- Floor of a cart robot's electronics housing. It carries the devices and links the load rack above to the base below.
- Datum: the floor's centre; x across, y to the rear, in mm.
- Below: four 20 mm support posts at (±200, ±290), with M8 screws from above.
- Above: four 20 mm rack posts at (±200, ±265), up to 250 N each. A dowel with an 8.8 mm pilot screws into each from below.
- Cover: lowered over the floor afterwards, 492 × 1080 inside.
- M4 fixings: cameras at (±22.5, -486), (±200, -37.5) and (±200, 7.5); computer at (±82, -110).
- Connector: body 18 × 44 at (-170, 55), reaching through, with M4 screws 62 apart along y.
- Dry indoor air; the devices give off heat. 20 a year.

At 20 a year, one laser-cut and folded sheet holds every fixing in true position without tooling. I use 2 mm 5052-H32, which folds well.

The outline is 490 × 1078 mm, 1 mm inside the cover all round. Four lips, 17 mm high, stiffen the long edges and guide the cover down. The corners are cut back so that the lips fold freely.

Each rack post stands 25 mm from its support, so the sheet bends there. 250 N acts 15 mm from the support's edge. Over a strip about 50 mm wide that gives 3750 / 33 = 113 MPa, below yield but worth a load test.

Post and support holes are 9 mm. They pass the M8 screws and centre the dowels' 8.8 mm pilots. Holes of 5.4 mm take M4 clinch nuts, so devices go on from one side. Four windows of 130 × 110 mm in the empty rear save about 0.3 kg and let air through.

The model, in CadQuery:

```python
"""Housing floor. Its lips stand inside the cover. x and y are from the floor's centre, z is from the ground: the floor's underside is at z = 305.5"""

import math
import cadquery as cq

CLEAR = {3: 3.4, 4: 4.5, 5: 5.5, 6: 6.6, 8: 9}  # clearance holes; a hole drawn at 3, 4, 5, 6 or 8 is tapped
CLINCH = {4: (5.4, 7.9, 2), 5: (6.4, 8.7, 2), 6: (8.7, 11, 4)}  # clinch nuts: hole, body, height
CHASSIS_T, COVER_T, TRIM_T = 3, 2, 1.5
BEND_R = {CHASSIS_T: 4, COVER_T: 2, TRIM_T: 4}  # inside radius for each sheet thickness
BASE_TOP = 257
CHAMFER = 12
NECK_BAR_H = 15
POST_X = 200
POST_Y = 265
NECK_BOLT_Y, NECK_POST_L = 290, 16
LID_T = TRIM_T
LID_TOP = BASE_TOP + NECK_BAR_H + NECK_POST_L + LID_T
HARNESS_AT = (-170, 55)
HARNESS_BODY = (18, 44)
HARNESS_SCREWS = 62
EAR = 7
SHELL_X = 248
SHELL_Y = 542
SHELL_BOTTOM = LID_TOP + NECK_POST_L
SHELL_FLOOR_Z, SHELL_FLOOR_LIP = SHELL_BOTTOM + COVER_T, 17
STEREO = (175, 30, 33)
DEPTH_CAMERA, DEPTH_Y = (90, 25, 25), -15
CAMERA_SCREWS = 45
BRACKET_SCREW = 20
CAMERA_GAP = COVER_T + 1
COMPUTER = ((120, 150, 52), [(0, -110, 90)])  # case; x, y and turn of each copy
FLOOR_WINDOW, FLOOR_WINDOWS, FLOOR_WINDOWS_AT = (130, 110), (170, 150), (0, 380)  # they lighten and air the housing: size, pitch and middle of the four
SIDES = (-1, 1)
NECK_BOLTS = [(i * POST_X, j * NECK_BOLT_Y) for i in SIDES for j in SIDES]
POSTS = [(i * POST_X, j * POST_Y) for i in SIDES for j in SIDES]
HARNESS_EARS = [(HARNESS_AT[0], HARNESS_AT[1] + s * HARNESS_SCREWS / 2) for s in SIDES]


def grid_of(dx, dy, at=(0, 0)):
    return [(at[0] + i * dx / 2, at[1] + j * dy / 2) for i in SIDES for j in SIDES]


def windows(size, radius, points):
    return cq.Sketch().push(points).rect(*size).reset().vertices().fillet(radius)


def setback(t, angle=45):
    """From the sharp outside corner to where the bend begins."""
    return (BEND_R[t] + t) * math.tan(math.radians(angle / 2))


def ears(unit):
    """Where the two screws of each copy of a unit stand."""
    size, places = unit
    reach = size[1] / 2 + EAR
    return [(x - s * reach * math.sin(math.radians(turn)), y + s * reach * math.cos(math.radians(turn))) for x, y, turn in places for s in SIDES]


def lip(half, reach, t):
    """The bend and the upright flat along the floor's +y side."""
    inner, outer = BEND_R[t], BEND_R[t] + t
    bend_z, top_z = SHELL_BOTTOM + outer, SHELL_BOTTOM + SHELL_FLOOR_LIP
    c = math.sqrt(0.5)
    return (
        cq.Workplane("YZ")
        .moveTo(reach, SHELL_BOTTOM)
        .threePointArc((reach + outer * c, bend_z - outer * c), (reach + outer, bend_z))
        .lineTo(reach + outer, top_z)
        .lineTo(reach + inner, top_z)
        .lineTo(reach + inner, bend_z)
        .threePointArc((reach + inner * c, bend_z - inner * c), (reach, bend_z - inner))
        .close()
        .extrude(half, both=True)
    )


STEREO_BACK = SHELL_Y - CAMERA_GAP - STEREO[2]
DEPTH_BACK = SHELL_X - CAMERA_GAP - DEPTH_CAMERA[2]
BRACKET_SCREWS = [(s * CAMERA_SCREWS / 2, BRACKET_SCREW - STEREO_BACK) for s in SIDES]
BRACKET_SCREWS += grid_of(2 * (DEPTH_BACK - BRACKET_SCREW), CAMERA_SCREWS, (0, DEPTH_Y))

t, edge, corner = COVER_T, setback(COVER_T, 90), CHAMFER + 8
x, y = SHELL_X - CAMERA_GAP - edge, SHELL_Y - CAMERA_GAP - edge
relief = [(0, -corner), (-t, -corner), (-t, 3 - corner), (edge, 3 - corner), (edge, 3 - CHAMFER)]
quarter = [(x + u, y + v) for u, v in relief] + [(x + v, y + u) for u, v in relief[::-1]]
half = quarter + [(-u, v) for u, v in quarter[::-1]]

floor = (
    cq.Workplane("XY", origin=(0, 0, SHELL_BOTTOM))
    .polyline(half + [(-u, -v) for u, v in half])
    .close()
    .extrude(t)
)
for turn, width, reach in ((0, x, y), (180, x, y), (90, y, x), (270, y, x)):
    floor = floor.union(lip(width - corner, reach, t).rotate((0, 0, 0), (0, 0, 1), turn))

top = cq.Workplane("XY", origin=(0, 0, SHELL_FLOOR_Z))
result = (
    floor.copyWorkplane(top)
    .pushPoints(NECK_BOLTS + POSTS)
    .hole(CLEAR[8])
    .pushPoints(BRACKET_SCREWS + ears(COMPUTER) + HARNESS_EARS)
    .hole(CLINCH[4][0])
    .copyWorkplane(top)
    .placeSketch(windows([size + 1 for size in HARNESS_BODY], 2, [HARNESS_AT]))
    .cutBlind(-t)
    .copyWorkplane(top)
    .placeSketch(windows(FLOOR_WINDOW, 15, grid_of(*FLOOR_WINDOWS, FLOOR_WINDOWS_AT)))
    .cutBlind(-t)
)
```
